Two of these uprights, the same part turned to face each other, carry a sewing table 720 mm above the floor and hold a treadle's drive frame between them; 40,000 are needed a year. Measured from the floor, the leg's front-to-back centreline and the frame's flat end faces, it takes:
M8 countersunk screws into the frame, 100 mm up on the centreline and 540.5 mm up, 69.8 mm behind it; two rollers, 31.75 mm across and 12.7 mm wide, on 5 mm pins that run front to back, 185 mm either side of the centreline, 15.9 mm up and 12 mm outboard; and two 6 mm wood screws up into the table. A 12 mm bearing screw, 338 mm up and 37.7 mm behind the centreline, must be able to come out sideways through it. One corner may carry 500 N, and the table a 100 N sideways push, in a dry room.

An openwork panel with bosses, forks and ears in one piece suits grey iron, sand cast flat. All rims and ribs stand on the inside and draw one way with 2° of draft; the outside stays smooth.

The same part faces both ways, so it has two upper screw bosses, mirrored, and uses one. The 90 mm window clears the edge of the bearing screw, 43.7 mm off centre, by 1.3 mm.

The wall is 5.5 mm, and 6.5 mm in the top and bottom bands. If one leg takes the whole push, 100 N × 180 mm = 18 N·m bends it at the upper screw; the two outer rims alone, 6 mm wide and 22 mm deep, hold that at about 20 MPa.

The feet splay into forks with 14 mm slots, which leave the rollers 0.65 mm a side. The ears are milled above and below to 9 mm, so the wood screws seat flat; 500 N at an ear's tip gives about 25 MPa.

The part in CadQuery (millimetres):

```python
"""Leg, drawn lying with its smooth outside up: x = 0 is the centreline, y = 0 the floor, z = 0 the parting, 18.5 mm outboard of the frame's end faces."""

from math import atan2, cos, degrees, radians, sin, tan
import cadquery as cq

HEIGHT = 720
LOW_Z, BRACE_H, LEAN = 100, 446, 9  # lower frame screws, from there to the upper ones, the brace's lean
UP_X, UP_Z = BRACE_H * sin(radians(LEAN)), LOW_Z + BRACE_H * cos(radians(LEAN))
STOCK = 1.5  # on cast faces that are machined
CUTTER = 12.7  # the end mill that faces them
LEG_DRAFT = 2
CROWN, BAND, PANEL_BACK, LEG_EDGE = 4.5, 6.5, 1, 4.2
RIM_W, RIM_H, LIP_W, WINDOW_LIP, SLOT_LIP, RIB_H = 6, 17.5, 5, 10, 6, 7
BOSS_D, BOSS_H, BULGE_D, LIP_R, ROOT_R = 22, 18.5, 28, 1.9, 2
TOP_W, WAIST_W, WAIST_Z, SILL_Z = 124, 116, 156, 49  # half widths and heights
BAND_Z, BASE_Z, RAIL_Z = 694, 139, 714
EAR_X, EAR_T, EAR_HOLE_X, EAR_HOLE = 151, 11, 142, 6.6
EAR_SEAT_X, EAR_SEAT_Z = 136, 711  # milled flat under the ear, for the table screw's head
WINDOW = [(45, 146, 9), (45, 688, 13)]  # half width, height, corner radius
NAME_PAD = [(52, 113, 3), (52, 133, 3)]
SLOT, SLOT_W = [(81, 210), (87, 627)], 14
LOW_SLOT, LOW_SLOT_W = [(28, 96), (110, 96)], 17
RIBS = [[(60, 146), (63.5, 637)], [(101, 146), (108.5, 637)]]
FRAME_HOLE, FRAME_SINK = 9, 14
CASTER_X, FORK_W, FORK_GAP, FORK_TOP, FORK_TIP = 185, 30, 14, 37, 7
CASTER_D = 31.75
CASTER_IN = 6.5
PIN_HOLE = 5.2
PIN_HEAD = 8


def shape(corners):
    """An outline through corners (x, y) or (x, y, radius): a function that draws it, grown by a distance."""
    points = [cq.Vector(*c[:2]) for c in corners]
    pairs = list(zip(points, points[1:] + points[:1]))
    sides = [(b - a).normalized() for a, b in pairs]
    way = 1 if sum(a.cross(b).z for a, b in pairs) > 0 else -1

    def wire(grow):
        stops = []
        for corner, point, before, after in zip(corners, points, sides[-1:] + sides[:-1], sides):
            convex = 1 if way * before.cross(after).z > 0 else -1
            half = before.getAngle(after) / 2
            out = (before - after).normalized()
            point = point + out * (convex * grow / cos(half))
            if len(corner) == 3:
                radius = corner[2] + convex * grow
                reach = radius * tan(half)
                middle = point - out * (radius / cos(half) - radius)
                stops.append((point - before * reach, middle, point + after * reach))
            else:
                stops.append((point,))
        edges = []
        for stop, following in zip(stops, stops[1:] + stops[:1]):
            if len(stop) == 3:
                edges.append(cq.Edge.makeThreePointArc(*stop))
            edges.append(cq.Edge.makeLine(stop[-1], following[0]))
        return cq.Wire.assembleEdges(edges)

    return wire


def both_sides(half):
    return half + [(-x, *rest) for x, *rest in reversed(half)]


def bar(start, end, width):
    """The outline of a flat bar with round ends."""
    (x0, y0), (x1, y1) = start, end
    length = ((x1 - x0) ** 2 + (y1 - y0) ** 2) ** 0.5
    angle = degrees(atan2(y1 - y0, x1 - x0))
    middle = ((x0 + x1) / 2, (y0 + y1) / 2, 0)
    return lambda grow: (
        cq.Workplane("XY", origin=middle).slot2D(length + width + 2 * grow, width + 2 * grow, angle).val()
    )


def bars(start, end, width):
    """The bar on either side of the leg."""
    return [bar((side * start[0], start[1]), (side * end[0], end[1]), width) for side in (1, -1)]


def grown(outline, width):
    return lambda grow: outline(width + grow)


def drawn(outline, height, angle, edge=0, holes=()):
    """The outline raised from the parting (lowered, if height is negative), with draft and rounded edges."""
    top = abs(height)

    def raised(wire, slope):
        upper = wire(-top * tan(radians(slope))).moved(cq.Location((0, 0, top)))
        return cq.Workplane(obj=cq.Solid.makeLoft([wire(0), upper], True))

    solid = raised(outline, angle)
    for hole in holes:
        solid = solid.cut(raised(hole, -angle))
    if edge:
        solid = solid.faces(">Z").edges().fillet(edge)
    return solid if height > 0 else solid.mirror("XY")


def studs(points, width, height, angle, edge=0):
    """The same for round bosses at points."""
    top = abs(height)
    stud = cq.Workplane(obj=cq.Solid.makeCone(width / 2, width / 2 - top * tan(radians(angle)), top))
    if edge:
        stud = stud.faces(">Z").edges().fillet(edge)
    placed = cq.Workplane("XY").pushPoints(points).eachpoint(lambda loc: stud.val().moved(loc))
    return placed if height > 0 else placed.mirror("XY")


FRAME_POINTS = [(-UP_X, UP_Z), (UP_X, UP_Z), (0, LOW_Z)]
FRAME_FACES = (CROWN, CROWN, BAND)
PIN_L = FORK_W - 1
FORK_IN, FORK_OUT = CASTER_X - FORK_W / 2, CASTER_X + FORK_W / 2


def leg_casting():
    flank = [(WAIST_W, WAIST_Z, 14), (FORK_OUT, 64, 22)]
    outline = shape(both_sides([
        (97, RAIL_Z, 12), (105, RAIL_Z - 4, 12), (119, RAIL_Z - 4, 12), (133, HEIGHT + STOCK + 0.5), (EAR_X, HEIGHT + STOCK + 0.5), (EAR_X, HEIGHT - EAR_T),
        (TOP_W, HEIGHT - EAR_T, 17), *flank, (FORK_OUT, FORK_TIP, 6), (FORK_IN, FORK_TIP, 6), (FORK_IN, SILL_Z, 16)]))
    hollow = shape(both_sides([
        (TOP_W - RIM_W, RAIL_Z - 9, 8), (WAIST_W - RIM_W, WAIST_Z - 2, 20), (FORK_OUT - RIM_W, 62, 12), (FORK_OUT - RIM_W, 45, 6), (FORK_IN + 5, 45, 8), (FORK_IN - 7, SILL_Z + RIM_W, 16)]))
    window = shape(both_sides(WINDOW))
    slots = bars(*SLOT, SLOT_W)
    low_slots = bars(*LOW_SLOT, LOW_SLOT_W)
    openings = [window, *slots, *low_slots]
    between_bands = shape(both_sides([(FORK_OUT, BASE_Z), (FORK_OUT, BAND_Z)]))
    lips = [(window, RIM_W, WINDOW_LIP), *[(slot, LIP_W, SLOT_LIP) for slot in slots + low_slots]]

    # the inside
    leg = drawn(outline, -PANEL_BACK, LEG_DRAFT, holes=openings)
    leg = leg.union(drawn(outline, -RIM_H, LEG_DRAFT, LIP_R, [hollow]))
    for opening, width, height in lips:
        leg = leg.union(drawn(grown(opening, width), -height, LEG_DRAFT, LIP_R, [opening]))
    for ends in RIBS:
        for rib in bars(*ends, LIP_W):
            leg = leg.union(drawn(rib, -RIB_H, LEG_DRAFT, LIP_R))
    leg = leg.union(studs(FRAME_POINTS[:2], BULGE_D, -RIB_H - 2, 2 * LEG_DRAFT, LIP_R))
    leg = leg.union(studs(FRAME_POINTS, BOSS_D, -BOSS_H - STOCK, 2 * LEG_DRAFT))
    leg = leg.faces("|Z").filter(lambda f: abs(f.Center().z + PANEL_BACK) < 0.001).edges().fillet(ROOT_R)

    # the outside
    leg = leg.union(drawn(outline, CROWN, LEG_DRAFT, LEG_EDGE, openings))
    leg = leg.union(drawn(outline, BAND, LEG_DRAFT, LEG_EDGE, [between_bands, *low_slots]))
    leg = leg.union(studs(FRAME_POINTS[:2], BULGE_D, CROWN, LEG_DRAFT, LEG_EDGE - 1))
    leg = leg.union(drawn(shape(both_sides(NAME_PAD)), BAND + 1.2, LEG_DRAFT, 1))

    # behind the bands the panel is cut back to the parting, which leaves 6.5 mm
    clear = ROOT_R + 0.5
    steps = drawn(
        grown(hollow, -clear), -2 * PANEL_BACK, 0,
        holes=[between_bands, grown(window, RIM_W + clear), *[grown(slot, LIP_W + clear) for slot in low_slots]],
    ).cut(cq.Workplane("XY").pushPoints(FRAME_POINTS).circle(BOSS_D / 2 + clear).extrude(-2 * PANEL_BACK))
    leg = leg.cut(steps)

    for fork in bars((CASTER_X, 0), (CASTER_X, FORK_TOP - FORK_GAP / 2), FORK_GAP):
        for height in (RIM_H + 1, -RIM_H - 1):
            leg = leg.cut(drawn(fork, height, -LEG_DRAFT))
    return leg


# the bosses and the top are faced
leg = leg_casting().intersect(
    cq.Workplane("XY", origin=(0, 0, -BOSS_H)).box(3 * FORK_OUT, HEIGHT, 100, centered=(True, False, False))
)
for (x, y), z in zip(FRAME_POINTS, FRAME_FACES):
    leg = (
        leg.copyWorkplane(cq.Workplane("XY", origin=(0, 0, z)))
        .pushPoints([(x, y)])
        .cskHole(FRAME_HOLE, FRAME_SINK, 90)
    )
leg = (
    leg.copyWorkplane(cq.Workplane("ZX", origin=(0, HEIGHT, 0)))
    .pushPoints([(-CASTER_IN, -EAR_HOLE_X), (-CASTER_IN, EAR_HOLE_X)])
    .hole(EAR_HOLE, 2 * EAR_T)
)
under = EAR_SEAT_Z - CUTTER / 2
for side in (-1, 1):
    leg = leg.cut(
        cq.Workplane("XY", origin=(side * (EAR_SEAT_X + EAR_X) / 2, under, 0))
        .slot2D(EAR_X - EAR_SEAT_X + CUTTER, CUTTER)
        .extrude(2 * RIM_H, both=True)
    )
    pin = cq.Plane((side * (CASTER_X + PIN_L / 2 + 1), CASTER_D / 2, -CASTER_IN), (0, 1, 0), (side, 0, 0))
    leg = (
        leg.copyWorkplane(cq.Workplane(pin))
        .pushPoints([(0, 0)])
        .cskHole(PIN_HOLE, PIN_HEAD + 2, 90, FORK_W + 2)
    )

result = leg
```
